On the two clockwise rotors of a quadcopter, this socket holds a propeller that the user presses down, twists by 48° and lets go. The motor axis and the top face of the rotor cap are the datum: the cap is 21.6 mm across there, with M2 threads 7.9 mm either side of the axis, and a spring 8.2 mm across stands in the middle and pushes the hub up with 9.6 N. The hub has a stem of 11.2 mm and two opposite lugs, 3.6 mm wide, which reach 7.4 mm from the axis and lie 2.0 to 3.1 mm above the cap when locked; its cross bar passes at 5.4 mm, with a key down to 3.9 mm trailing each lug by 38°. Lift is 7.4 N and motor torque peaks at 0.16 N m, which must press the lugs into the lock. Forty thousand a year, for dusty outdoor use.

Lift and spring together pull the hub up with 17 N, or 8.5 N a lug, and the peak torque adds about 12 N sideways on each. Small claws of glass-filled nylon carry that, and moulding forms them in one shot.

The socket is a ring of 20.5 mm with two claws. A lug slides under its claw, meets a solid stop at the far end and is sprung 0.4 mm up into a notch, so it can't turn back until it is pressed down. The stop is on the side toward which air drag turns a clockwise propeller, so flying tightens the lock.

Above the notch the claw is 1.2 mm thick. The floor under each claw is open, so the mould reaches the claw's underside with a straight pull.

Two M2 screws bear on seats 1.4 mm thick. The claws end 4.3 mm above the cap, below the hub's bar.

The part in CadQuery (millimetres):

```python
"""CW mount. The motor axis is z; the top face of the rotor cap lies at z = 17.6, not at 0."""

import cadquery as cq

CLEAR = 2.3
CAP_TOP = 17.6
MOUNT_SCREW_R = 7.9
MOUNT_D = 20.5
MOUNT_FLOOR = 18.6
MOUNT_SEAT = 19
MOUNT_TOP = 20.6
CLAW_TOP = 21.9
LUG_TOP = 20.7
LUG_W = 3.6


def block(x0, x1, y0, y1, z0, z1):
    return cq.Workplane("XY", origin=(x0, y0, z0)).box(x1 - x0, y1 - y0, z1 - z0, centered=False)


def both(shape):
    """A shape and its copy half a turn about z."""
    return shape.union(shape.rotate((0, 0, 0), (0, 0, 1), 180))


def claw_windows(top=LUG_TOP):
    return both(block(-3.6, LUG_W / 2 + 0.05, 6, 7.8, CAP_TOP - 1, top))


def make_ccw_mount():
    """Bayonet socket: a lug passes under each claw, meets the stop and is sprung up into the notch."""
    ring = (
        cq.Workplane("XZ")
        .moveTo(4.3, CAP_TOP)
        .lineTo(MOUNT_D / 2, CAP_TOP)
        .lineTo(MOUNT_D / 2, MOUNT_TOP - 0.6)
        .tangentArcPoint((-0.6, 0.6))
        .lineTo(7.8, MOUNT_TOP)
        .lineTo(7.8, MOUNT_FLOOR)
        .lineTo(4.3, MOUNT_FLOOR)
        .close()
        .revolve(360, (0, 0), (0, 1))
    )
    claw = block(-3.6, 3.4, 6, 8.8, MOUNT_FLOOR, CLAW_TOP)
    notch = block(-LUG_W / 2 - 0.05, LUG_W / 2 + 0.05, 6, 7.8, MOUNT_FLOOR, LUG_TOP)
    screw_holes = (
        cq.Workplane("XY", origin=(0, 0, 17))
        .pushPoints([(MOUNT_SCREW_R, 0), (-MOUNT_SCREW_R, 0)])
        .circle(CLEAR / 2)
        .extrude(3)
    )
    return (
        ring.union(both(claw))
        .union(both(block(5.9, 8, -2.05, 2.05, CAP_TOP + 0.5, MOUNT_SEAT)))
        .cut(claw_windows(LUG_TOP - 0.4))
        .cut(both(notch))
        .cut(both(block(MOUNT_SCREW_R - 2.1, 12, -2.1, 2.1, MOUNT_SEAT, 23)))
        .cut(screw_holes)
    )


def make_cw_mount():
    return make_ccw_mount().mirror("XZ")


result = make_cw_mount()
```
